- A recessed finger grip, one in each side wall of a rack unit that two people lift.
- Load: 125 N upward, a quarter of the filled unit's 51 kg.
- Datum: centre of the window in the side wall. The window is 70 long and 27 high, corner radius 2, in 1 mm aluminium sheet.
- The pocket lies against the wall's inner face. Nothing may stand proud outside, because the rack's posts are close.
- Free space behind the wall: 25 mm deep, 40 mm above the datum and 33 mm below it, where a data cable runs.
- Fingers must not carry the load on the window's cut edge.
- Bare hands; dry indoor air.
- 1,000 a year.

Four fingers need a shelf to pull up on, and the thin wall's own edge would cut them. The pocket is an open box of 1 mm 5052 aluminium, the same metal as the wall, so that it can be spot welded there. It is laser cut as a cross and folded; the corners stay open, which saves welding them.

Inside it is 72 x 29 mm and 19 mm deep, slightly larger than the window. Mounted with its centre 4 mm below the window's, its roof lies 10.5 mm above the datum while the window's edge lies at 13.5 mm. The fingers therefore bear on the roof and its rounded bend. At 125 / 4 = 31 N a fingertip's flesh gives about 2 mm, so this step of 3 mm keeps it 1 mm clear of the cut edge; with the pocket only 1.5 mm below the window's centre the step would be 0.5 mm, and the fingers would press on the edge too. Between the roof and the window's lower edge they have 10.5 + 13.5 = 24 mm to enter.

Flanges along the two long sides leave 10.5 mm of flat on the wall above the window and 11.5 mm below it for the welds, which the lift loads in shear. For this POCKET_FLANGE is 13 mm, as 12 mm would leave only 9.5 mm above the window. The lower flange ends 15 + 13 + 4 = 32 mm below the datum, within the 33 mm that are free. With 125 N at half depth, the roof taken as a plain cantilever sees 125 x 10 / (70 x 1² / 6) = 107 MPa, below the sheet's yield of about 190 MPa.

The part in FreeCAD (millimetres):

```python
"""Pocket. The origin is its own centre, 4 mm below the window's, on the wall's inner face; x runs along the wall, y up and z outward."""

import FreeCAD as App
import Part
from FreeCAD import Vector

COVER_T = 1
POCKET_L = 70
POCKET_H = 27
POCKET_DEPTH = 20
POCKET_FLANGE = 13

length = POCKET_L
height = POCKET_H
depth = POCKET_DEPTH

m, x, y = COVER_T / 2, length / 2 + 1.5 * COVER_T, height / 2 + 1.5 * COVER_T


def along(shape, axis):
    """Edges of the shape that run along the axis."""
    return [
        e
        for e in shape.Edges
        if abs(e.tangentAt(e.FirstParameter).dot(axis)) > 0.999
    ]


def at_bend(edge):
    """True for edges at the bends, False for those at the flange tips."""
    return abs(edge.CenterOfMass.y) < y + COVER_T


def inside_bend(edge):
    """True for edges between the middle planes of the flanges and the floor."""
    return m - depth < edge.CenterOfMass.z < -m


def at_floor(edge):
    """True for edges in the lower half of the pocket."""
    return edge.CenterOfMass.z < -depth / 2


# Floor, long walls and flanges, bent at an inside radius of COVER_T
profile = [
    (-y - POCKET_FLANGE, 0),
    (-y + m, 0),
    (-y + m, COVER_T - depth),
    (y - m, COVER_T - depth),
    (y - m, 0),
    (y + POCKET_FLANGE, 0),
    (y + POCKET_FLANGE, -COVER_T),
    (y + m, -COVER_T),
    (y + m, -depth),
    (-y - m, -depth),
    (-y - m, -COVER_T),
    (-y - POCKET_FLANGE, -COVER_T),
]
points = [Vector(-length / 2, py, pz) for py, pz in profile]
flanged = Part.Face(Part.makePolygon(points + points[:1])).extrude(
    Vector(length, 0, 0)
)
flanged = flanged.makeFillet(
    COVER_T,
    [e for e in along(flanged, Vector(1, 0, 0)) if at_bend(e) and inside_bend(e)],
)
flanged = flanged.makeFillet(
    2 * COVER_T,
    [e for e in along(flanged, Vector(1, 0, 0)) if at_bend(e) and not inside_bend(e)],
)

# Floor and end walls
inner = Part.makeBox(
    2 * (x - m), height, depth, Vector(m - x, -height / 2, COVER_T - depth)
)
inner = inner.makeFillet(
    COVER_T, [e for e in along(inner, Vector(0, 1, 0)) if at_floor(e)]
)
ends = Part.makeBox(
    2 * (x + m), height, depth - 0.3, Vector(-x - m, -height / 2, -depth)
)
ends = ends.makeFillet(
    2 * COVER_T, [e for e in along(ends, Vector(0, 1, 0)) if at_floor(e)]
)
ends = ends.cut(inner)

result = flanged.fuse(ends).removeSplitter()
Part.show(result)
```
